Four small brushed motors in a robot vacuum cleaner, two for its wheels and two for its side brushes, need the same first gear on their shafts. The shaft is 2 mm in diameter and knurled, and ends 7.05 to 7.1 mm from the motor's face; a boss on that face takes up the first 1.6 mm. On the wheel motors the gear drives a 24-tooth nylon wheel at 9 mm centre distance, on the brush motors a 34-tooth acetal wheel at 11.5 mm. Both wheels have module 0.5, a 20 degree pressure angle and a profile shift of -0.3, and are 4 mm wide, starting 2.75 to 2.9 mm from the motor's face. The motors run at up to 6,000 rpm both ways, and the current limit holds their torque to 9.5 mN m. Grease is put in once, for life. At 200,000 a year, fitting has to be one quick press stroke.

Both centre distances lead to the same gear: 2 x 9 / 0.5 - 24 = 12 teeth, and 2 x 11.5 / 0.5 - 34 = 12. So few teeth would be undercut at the root. A profile shift of +0.3 avoids that and matches the wheels' -0.3, which keeps the centre distances standard.

The peak torque puts 9.5 / 3 = 3.2 N on the teeth, little for acetal. Acetal also runs quietly and grips a knurl. Against the acetal wheels it is a pair of like plastics, which leans on the grease.

The gear is 4.4 mm long, so it overlaps the 4 mm wheels at both ends. Its 1.96 mm bore is pressed on by a flat ram until the ram meets the shaft's end, which sets the depth without a gauge. Both ends have a lead-in, so it goes on either way round. About 1.5 mm of wall is left between bore and tooth roots. It is injection moulded through a pin gate on one end face.

CAD program (OpenSCAD, mm):

```openscad
// Motor pinion. Pressed on with a flat ram, which stops on the shaft's end.
// z = 0 is the gear's end toward the motor, 2.65 to 2.7 mm from the motor's face.

$fn = 96;
eps = 0.01;

PRESS = 0.04;
LEAD_IN = 0.3;  // chamfer at the mouth of a bore
PINION_TEETH = 12;
MODULE = 0.5;
SHIFT = 0.3;
BACKLASH = 0.1;
GEAR_W = 4;
PIN_D = 2;

function polar(r, angle) = r * [cos(angle), sin(angle)];

// Points of the arc from a through b to c, which spans less than half a turn.
function arc(a, b, c, steps = 12) =
    let (
        u = b - a,
        v = c - a,
        centre = a + [v.y * (u * u) - u.y * (v * v), u.x * (v * v) - v.x * (u * u)] / (2 * cross(u, v)),
        p = a - centre,
        q = c - centre,
        first = atan2(p.y, p.x),
        sweep = atan2(cross(p, q), p * q)
    )
    [for (i = [0 : steps]) centre + polar(norm(p), first + sweep * i / steps)];

// Involute outline, shifted out, with a tooth on +x.
module teeth(count, addendum = 0.9) {
    pressure = 20;
    degree = 180 / PI;
    pitch = MODULE * count / 2;
    base = pitch * cos(pressure);
    tip = pitch + MODULE * (addendum + SHIFT);
    root = pitch - MODULE * (1.25 - SHIFT);

    // Half the angle that a tooth takes up at radius r
    function half(r) =
        let (roll = acos(min(base / r, 1)))
        (90 + (2 * SHIFT * tan(pressure) - BACKLASH / 2 / MODULE) * degree) / count
            + tan(pressure) * degree - pressure - tan(roll) * degree + roll;

    middle = 0.6 * base + 0.4 * tip;
    flank = concat(
        [polar(root, half(base))],
        arc(polar(base, half(base)), polar(middle, half(middle)), polar(tip, half(tip)))
    );
    tooth = concat(
        [for (p = flank) [p.x, -p.y]],
        [for (i = [len(flank) - 1 : -1 : 0]) flank[i]]
    );

    polygon([
        for (k = [0 : count - 1], p = tooth)
            polar(norm(p), atan2(p.y, p.x) + 360 * k / count)
    ]);
}

// A hole from z = 0 up, with a lead-in at both ends.
module bore(d, height, lead = LEAD_IN) {
    r = d / 2;
    rotate_extrude()
        polygon([
            [0, -eps],
            [r + lead + eps, -eps],
            [r, lead],
            [r, height - lead],
            [r + lead + eps, height + eps],
            [0, height + eps]
        ]);
}

difference() {
    linear_extrude(GEAR_W + 0.4)
        teeth(PINION_TEETH);
    bore(PIN_D - PRESS, GEAR_W + 0.4);
}
```
